- Joins a drone's camera gimbal to its damped mount, and comes off with the gimbal when cameras are exchanged.
- Datum: upper face of the pan motor, on its axis; z up, x sideways.
- Pan motor: 44 mm across, hangs below z 0. Three M2.5 threads on a 19 mm circle at 30, 150 and 270°. Its lead's socket is at y 13.5, and a 4 mm slip-ring stub rises on the axis to z 4.
- Mount: a 28 mm spigot comes down to z 25.5, with M3 threads round it at z 37.5, at 90, 210 and 330°. The tray above starts at z 49.
- A plug with a 13 mm flange, 5 mm thick, and a 7.8 mm tail must meet the spigot's socket as the bracket is pushed on.
- Wider payloads bolt to four M4 holes 80 mm from the axis, 38° off x to each side.
- Load: 1.5 kg. Outdoors; 100 a year.

A deep neck, a plug seat inside it and four splayed legs would take many set-ups to mill. I print the bracket in PA12 powder with the neck upright, which keeps its bore round.

The neck is 35 mm across with a 28.4 mm bore, so 3.3 mm of wall takes the countersunk M3 screws. It ends at z 44, which gives 18.5 mm on the spigot and leaves 5 mm under the tray. Powder printing holds such a bore to about ±0.3 mm, so at 28.2 mm it could come out at 27.9 mm and jam on the spigot. At 28.4 mm the smallest is 28.1 mm, which still slides on.

Inside, a 13 mm post holds the plug's flange just under the spigot's end, so plug and socket meet as the neck slides home. The post's 8.2 mm bore for the plug's tail and the floor's 4.4 mm hole for the slip-ring stub have the same 0.4 mm of play, because with 0.2 mm they could jam too. A slot through the post's foot and the floor leads the motor's wire to its socket. The motor's screws clamp a floor 4 mm thick.

The four legs are 26 mm wide and 6 mm thick, slope down outward and end in the M4 holes. Each has two slots beside a rib 4 mm thick, which ties the leg to the neck. The legs' faces slope 10° at the M4 holes, where a screw's head and the payload would bear on one edge. Each hole therefore has a flat 10 mm across in the upper face, at z -9.8, and a pad 10 mm across under the leg, down to z -17, so that a flat payload clears the leg's end at z -16.3.

The part in build123d (millimetres):

```python
"""Payload bracket. The splayed bracket, about the pan motor's upper face."""

import math
from build123d import *

ARM_Z = 326  # height of the drone's rotor arms above the ground
LEAD_IN = 0.4
GIMBAL_Z = 136
CHIN_BOTTOM = -40
CHIN_WALL = 2.5
DAMPER_H = 10
MOUNT_SPIGOT_D = 28
MOUNT_L = 36
MOUNT_SCREW_Z = -24
PORT_FLANGE = (13, 5)
SLIP_RING_STUB = (4, -4)
SPIDER_NECK_D, SPIDER_TOP, SPIDER_HUB_D, SPIDER_REACH, SPIDER_ANGLE, SPIDER_W, SPIDER_T, SPIDER_DROP = 35, 44, 50, 88, 38, 26, 6, 11
GM_D, GM_H, GM_PCD, GM_BORE, GM_SOCKET_R = 44, 20, 19, 8, 13.5  # gimbal motors, with a socket in the stator's face
PAN_FACE = 81
PRINTED_PLAY = 0.4  # across a printed bore, which can come out 0.3 too small
M4_SEAT_D, M4_FLAT_Z, M4_PAD_Z = 10, -9.8, -17  # level seats above and below the sloping legs
CUT = Mode.SUBTRACT


def sin(degrees):
    return math.sin(math.radians(degrees))


def cos(degrees):
    return math.cos(math.radians(degrees))


def ring(diameter, count, start=0):
    return [(diameter / 2 * cos(start + 360 * k / count), diameter / 2 * sin(start + 360 * k / count)) for k in range(count)]


def rod(diameter, z0, z1, places=((0, 0),), plane=Plane.XY):
    """Round bosses or holes from z0 to z1, at places in a plane."""
    return [(plane * Solid.make_cylinder(diameter / 2, abs(z1 - z0), Plane((x, y, min(z0, z1))))) for x, y in places]


def lead_in(diameter, plane, places=((0, 0),)):
    """Chamfers at the mouths of bores that go into a face against its normal."""
    return [plane * Solid.make_cone(diameter / 2 - 0.1, diameter / 2 + LEAD_IN, LEAD_IN + 0.1, Plane((x, y, -LEAD_IN - 0.1))) for x, y in places]


def turned(profile):
    """The half section (radius, z) of a piece that is round about z."""
    with BuildSketch(Plane.XZ) as section:
        Polygon(*profile, align=None)
    return section.sketch


def regrown(sketch, radius):
    """A positive radius rounds a sketch's inside corners, a negative one its outside corners."""
    with BuildSketch() as grown:
        add(sketch)
        offset(amount=radius)
        offset(amount=-radius)
    return grown.sketch


def radial(angle, z):
    """A plane on the z axis whose normal points outward at that angle."""
    return Plane((0, 0, z), x_dir=(0, 0, 1), z_dir=(cos(angle), sin(angle), 0))


MOUNT_Z = ARM_Z + CHIN_BOTTOM + CHIN_WALL + DAMPER_H  # underside of the payload mount's flange
MOUNT_SCREW_ANGLES = (90, 210, 330)
SPIDER_Z = GIMBAL_Z + PAN_FACE + GM_H  # the pan motor's upper face

hub_r, neck_r, seat = SPIDER_HUB_D / 2, SPIDER_NECK_D / 2, MOUNT_Z - MOUNT_L - SPIDER_Z
angles = (SPIDER_ANGLE, 180 - SPIDER_ANGLE, 180 + SPIDER_ANGLE, -SPIDER_ANGLE)
with BuildSketch() as legs:
    for angle in angles[:2]:
        RectangleRounded(2 * SPIDER_REACH, SPIDER_W, 6, rotation=angle)
with BuildPart() as bracket:
    revolve(turned([(0, 1), (hub_r, 1), (SPIDER_REACH + 4, -SPIDER_DROP), (SPIDER_REACH + 4, -SPIDER_DROP - SPIDER_T), (hub_r, 1 - SPIDER_T), (0, 1 - SPIDER_T)]), Axis.Z)
    extrude(regrown(legs.sketch, 28), amount=30, both=True, mode=Mode.INTERSECT)
    payload_holes = [((SPIDER_REACH - 8) * cos(angle), (SPIDER_REACH - 8) * sin(angle)) for angle in angles]
    add(rod(M4_SEAT_D, M4_PAD_Z, M4_FLAT_Z - 2, payload_holes))  # pads for the payload
    add(rod(M4_SEAT_D, M4_FLAT_Z, 0, payload_holes), mode=CUT)  # flats for the screws' heads
    for angle in angles:
        with BuildSketch(Plane.XY.rotated((0, 0, angle))):
            with Locations((54, -6.5), (54, 6.5)):
                SlotOverall(22, 4.5)
            with Locations((SPIDER_REACH - 8, 0)):
                Circle(2.25)  # M4, for wider payloads
        extrude(amount=30, both=True, mode=CUT)
        with BuildSketch(Plane.XZ.rotated((0, 0, angle))):
            with BuildLine():
                edge = ThreePointArc((neck_r - 1, 32), (38, 6), (70, -7.5))
                Polyline(edge @ 1, (70, -10), (neck_r - 1, -1), edge @ 0)
            make_face()
        extrude(amount=2, both=True)  # rib
    revolve(turned([(0, 1 - SPIDER_T), (hub_r, 1 - SPIDER_T), (hub_r, 6), (hub_r - 3, 9), (neck_r, 11), (neck_r, SPIDER_TOP), (0, SPIDER_TOP)]), Axis.Z)
    add(rod(GM_D + 1.5, -10, 0) + rod(MOUNT_SPIGOT_D + PRINTED_PLAY, seat, SPIDER_TOP) + rod(25, 4, seat), mode=CUT)
    add(rod(PORT_FLANGE[0], 4, seat - PORT_FLANGE[1]))  # carries the payload plug
    add(rod(GM_BORE - 0.2 + PRINTED_PLAY, -SLIP_RING_STUB[1], seat) + rod(SLIP_RING_STUB[0] + PRINTED_PLAY, 0, seat) + rod(2.8, 0, 4, ring(GM_PCD, 3, 30)), mode=CUT)  # the plug's tail is 0.2 under GM_BORE
    for y0, z0, z1 in ((0, 4, 14), (GM_SOCKET_R - 5, 0, 4)):
        with Locations((0, y0, z0)):
            Box(6, GM_SOCKET_R + 2.5 - y0, z1 - z0, align=(Align.CENTER, Align.MIN, Align.MIN), mode=CUT)  # way to the pan motor's socket
    add(lead_in(MOUNT_SPIGOT_D + PRINTED_PLAY, Plane.XY.offset(SPIDER_TOP)), mode=CUT)
    for angle in MOUNT_SCREW_ANGLES:
        with Locations(radial(angle, MOUNT_Z + MOUNT_SCREW_Z - SPIDER_Z).offset(neck_r)):
            CounterSinkHole(1.7, 3.45, 5, 90)

result = bracket.part
```
